This hook hangs a 1 t chain hoist from a beam. Positions are (x, z) in mm from its axle, z up.
- It carries 16.3 kN at worst, in line with the axle.
- It takes a ring or shackle of up to 20 mm bar, whose bearing point is at x = 0 and no more than 110 above the axle.
- Axle: 15.85 diameter, in 16 holes in plates 48 apart. A loose spacer 6.5 long stands on each side of the hook.
- A fixed pin, 17.6 across at (-25, 7.5), must stop the hook within 2 degrees of upright on that side. Its 7.7 ends sit in 8 holes in the plates. The hook may lean the other way.
- A sheet-steel latch, 16.6 wide inside, pivots on an M4 screw at (-16, 27.5) and closes the mouth. Its coil spring, 8.6 across and 9.3 long, sits on the same screw.
- Workshop air, some damp. 3,000 a year.

The back of a hook is bent open, with the highest tension on the throat side. I put the metal there: a thick bead round the throat and an 11 mm rib behind it. At the back the bead is 27 mm thick and the whole section 36.5 mm deep. A straight-beam sum gives about 210 MPa at 16.3 kN; curvature raises it to an estimated 290. 42CrMo4, drop forged, hardened and tempered, yields above 700. Paint protects it.

The throat is about 51 mm wide, and the ring bears 97.5 mm above the axle.

The axle passes through a block 34 mm thick, which with both spacers leaves 1 mm of play between the plates. Its 5 degree draft lets it leave the die. The side toward the pin is milled at x = -16.3, within 0.05, because a forged face would not hold the 2 degrees. A milled face at x = -16, 0.2 mm clear of the pin, would miss them too: the pin can give way by 0.15 mm and the hook on its axle by another 0.15, and 0.5 mm at 7.5 above the axle is a lean of 3.5 degrees. At x = -16.3 the face overlaps the pin by 0.1 mm; the play takes that up and leaves 0.2 mm, or 1.5 degrees, and 1.8 at the limit of the tolerance.

A 15.5 mm lug carries the latch, with a 10 mm slot for the spring.

The part in FreeCAD (millimetres):

```python
"""Top hook, drawn about the middle of its throat. y points down to the axle, 76.5 below, so the brief's z is 76.5 - y."""

from math import cos, pi, radians, sin, tan
import FreeCAD as App
import Part
from FreeCAD import Vector

AXLE_Z = 111
AXLE_HOLE = 16
STOP_FACE = -16.3  # within 0.05; overlaps the stop pin by 0.1, which the play of pin and axle takes up
TOP_HOOK_Z = 187.5
BEAD = [((-12.5, 64), (12.5, 64), 25), ((-12.5, 57), (12.5, 57), 25), ((-12.5, 49), (12.5, 50), 25), ((-8.5, 38), (12.5, 42), 26),
        ((1, 26), (14, 35), 26.5), ((12, 18.5), (21.5, 29), 26.5), ((22, 11), (34, 19), 27), ((25.5, 0), (41, 0), 27),
        ((21, -12), (34, -20), 24), ((11, -19), (17, -29.5), 21.5), ((0, -21), (0, -31.5), 19.5), ((-11, -19), (-17, -27.5), 18.5),
        ((-20.5, -13), (-29, -18), 17), ((-26, -3), (-36.5, -6.5), 16), ((-30.5, 6), (-43, 0), 15), ((-36.5, 13.5), (-51, 4.5), 14),
        ((-42, 20), (-54, 11), 13), ((-48, 23.5), (-57.5, 16), 11.5), ((-53.5, 23.5), (-57, 20.5), 5)]
RIB = [(5, 55), (13, 48), (22, 44), (35, 39.5), (49, 29), (59, 14), (62, 0), (57, -21), (44, -36), (24, -46), (4, -48),
       (-21, -43), (-41, -28), (-50, -11), (-51.5, 0), (-49, 11)]
RIB_T = 11
PIVOT, PIVOT_HOLE, LUG_R, LUG_T, LUG_SLOT, LUG_FLOOR = (-16, 49), 4.2, 5.5, 15.5, (11, 10), -11.5
BLOCK, BLOCK_AT, FORGE_DRAFT = (34, 36.5, 34), 78, 5


def hole(place, diameter):
    return Part.makeCylinder(diameter / 2, 2 * BLOCK[2], Vector(place[0], place[1], -BLOCK[2]))


def both_sides(half):
    """The half above the parting plane z = 0, joined to its mirror image."""
    return half.fuse(half.mirror(Vector(0, 0, 0), Vector(0, 0, 1))).removeSplitter()


def edges_at(shape, z):
    return [edge for edge in shape.Edges if abs(edge.CenterOfMass.z - z) < 0.01]


def drafted(centres, radius, height):
    """Upper half of a forged boss, rounded about two centres or the four of a rectangle, anticlockwise."""
    up = Vector(0, 0, height)
    top_radius = radius - height * tan(radians(FORGE_DRAFT))
    count = len(centres)
    pieces = []
    for i, start in enumerate(centres):
        end = centres[(i + 1) % count]
        along = end - start
        out = Vector(along.y, -along.x, 0)
        out.normalize()

        def profile(at):
            return Part.Face(Part.makePolygon([at, at + out * radius, at + out * top_radius + up, at + up, at]))

        pieces.append(profile(start).extrude(along))
        pieces.append(profile(end).revolve(end, Vector(0, 0, 1), 360 / count))
    if count > 2:
        pieces.append(Part.Face(Part.makePolygon(centres + centres[:1])).extrude(up))
    return pieces[0].multiFuse(pieces[1:]).removeSplitter()


def hook_body():
    """The forged T section: a bead round the throat, a rib behind it, and the latch's lug."""
    middles = [(Vector(*inner) + Vector(*outer)) * 0.5 for inner, outer, _ in BEAD]
    back = Part.BSplineCurve()
    back.interpolate([Vector(*point) for point in RIB])
    front = Part.makePolygon([Vector(*RIB[-1])] + middles[3:-3][::-1] + [Vector(*RIB[0])])
    rib = Part.Face(Part.Wire([back.toShape()] + front.Edges)).extrude(Vector(0, 0, RIB_T / 2))
    rim = [edge for edge in edges_at(rib, RIB_T / 2) if isinstance(edge.Curve, Part.BSplineCurve)]
    rib = both_sides(rib.makeFillet(RIB_T / 2 - 0.2, rim))

    sections = []
    for middle, (inner, outer, thick) in zip(middles, BEAD):
        across = Vector(*outer) - middle
        points = [middle + Vector(0, 0, thick / 2 * cos(k * pi / 4)) + across * sin(k * pi / 4) for k in range(8)]
        section = Part.BSplineCurve()
        section.interpolate(points, PeriodicFlag=True)
        sections.append(Part.Wire([section.toShape()]))
    bead = Part.makeLoft(sections, True, False, False, 8)

    pivot = Vector(*PIVOT)
    lug = both_sides(drafted([pivot, pivot + Vector(16, -4, 0)], LUG_R, LUG_T / 2))
    return rib.fuse(bead).fuse(lug)


def latch_seat():
    r = LUG_SLOT[1] / 2
    y1, y2 = PIVOT[1] - LUG_SLOT[0] / 2, PIVOT[1] + LUG_SLOT[0] / 2
    a, b = Vector(LUG_FLOOR, y1, -r), Vector(LUG_FLOOR, y2, -r)
    c, d = Vector(LUG_FLOOR, y2, r), Vector(LUG_FLOOR, y1, r)
    outline = [
        Part.LineSegment(a, b),
        Part.Arc(b, Vector(LUG_FLOOR, y2 + r, 0), c),
        Part.LineSegment(c, d),
        Part.Arc(d, Vector(LUG_FLOOR, y1 - r, 0), a),
    ]
    slot = Part.Face(Part.Wire([curve.toShape() for curve in outline])).extrude(Vector(-2 * LUG_R, 0, 0))
    return slot.fuse(hole(PIVOT, PIVOT_HOLE))


def top_hook_forging():
    corner = 4.5
    x, y = BLOCK[0] / 2 - corner, BLOCK[1] / 2 - corner
    centres = [Vector(i * x, BLOCK_AT + j * y, 0) for i, j in ((-1, -1), (1, -1), (1, 1), (-1, 1))]
    block = drafted(centres, corner, BLOCK[2] / 2)
    block = both_sides(block.makeFillet(2, edges_at(block, BLOCK[2] / 2)))
    return block.fuse(hook_body())


stop_cut = Part.makeBox(*BLOCK, Vector(STOP_FACE - BLOCK[0], BLOCK_AT - BLOCK[1] / 2, -BLOCK[2] / 2))
result = (
    top_hook_forging()
    .cut(hole((0, TOP_HOOK_Z - AXLE_Z), AXLE_HOLE))
    .cut(stop_cut)
    .cut(latch_seat())
)
Part.show(result)
```
